A pressure transmitter has to be screwed into the side of a robot's water main, and needs a port there. The pipe is 304 stainless, 76.1 mm outside with a 3 mm wall, and has a 20 mm hole square to its axis. The transmitter has an M14 × 1.5 thread to ISO 9974, 12 mm long, and a round seat 22 mm across with its own seal. It is 52 mm long beyond the seat, and its lead needs 16 mm more; a moving track runs 210 mm from the pipe. The water reaches 10 bar. The port is permanent and must be tight. We make 100 robots a year.

Ten bar acts out to the transmitter's seal, and even over the whole 22 mm seat it pushes with only 1 × 380 = 380 N, so sealing and welding decide the shape, not strength.

It is turned from 304 bar, the same steel as the pipe, and welded on. A 19.8 mm spigot, 3 mm long, drops into the pipe's hole and centres the port. It is no longer than the pipe's wall is thick, so its end is flush with the bore upstream and downstream. A 4 mm spigot would stand 1 mm into the water there, and disturb the flow and with it the pressure reading. The collar above it is 24 mm across, so the transmitter's 22 mm seat lies fully on metal, with 5 mm of wall round the thread. Its flat underside touches the round pipe only upstream and downstream of the hole. Between them a gap opens to 38.05 − √(38.05² − 12²) = 1.9 mm at the rim, and the weld must fill it all round.

The collar is 14 mm high. The transmitter's 12 mm thread therefore ends before the pipe's surface, and nothing of it reaches into the flow. With the transmitter and its lead the stack is 82 mm, well clear of the track. The thread runs right through, which is simple to cut and leaves no pocket at the bottom.

CAD program (FreeCAD, mm):

```python
"""Gauge boss. Port M14 x 1.5 to ISO 9974."""

import FreeCAD as App
import Part
from FreeCAD import Vector

GAUGE_BOSS_H = 14
PIPE_WALL = 3  # also the spigot's length, so that it doesn't stand into the water


def section(points):
    """The half section (r, z) of a turned piece."""
    corners = [Vector(r, 0, z) for r, z in points]
    return Part.Face(Part.makePolygon(corners + corners[:1]))


boss = section([
    (7, -PIPE_WALL),
    (9.9 - 0.5, -PIPE_WALL),
    (9.9, -PIPE_WALL + 0.5),
    (9.9, 0),
    (12, 0),
    (12, GAUGE_BOSS_H - 0.5),
    (12 - 0.5, GAUGE_BOSS_H),
    (7, GAUGE_BOSS_H),
]).revolve(Vector(0, 0, 0), Vector(0, 0, 1), 360)

result = boss
Part.show(result)
```
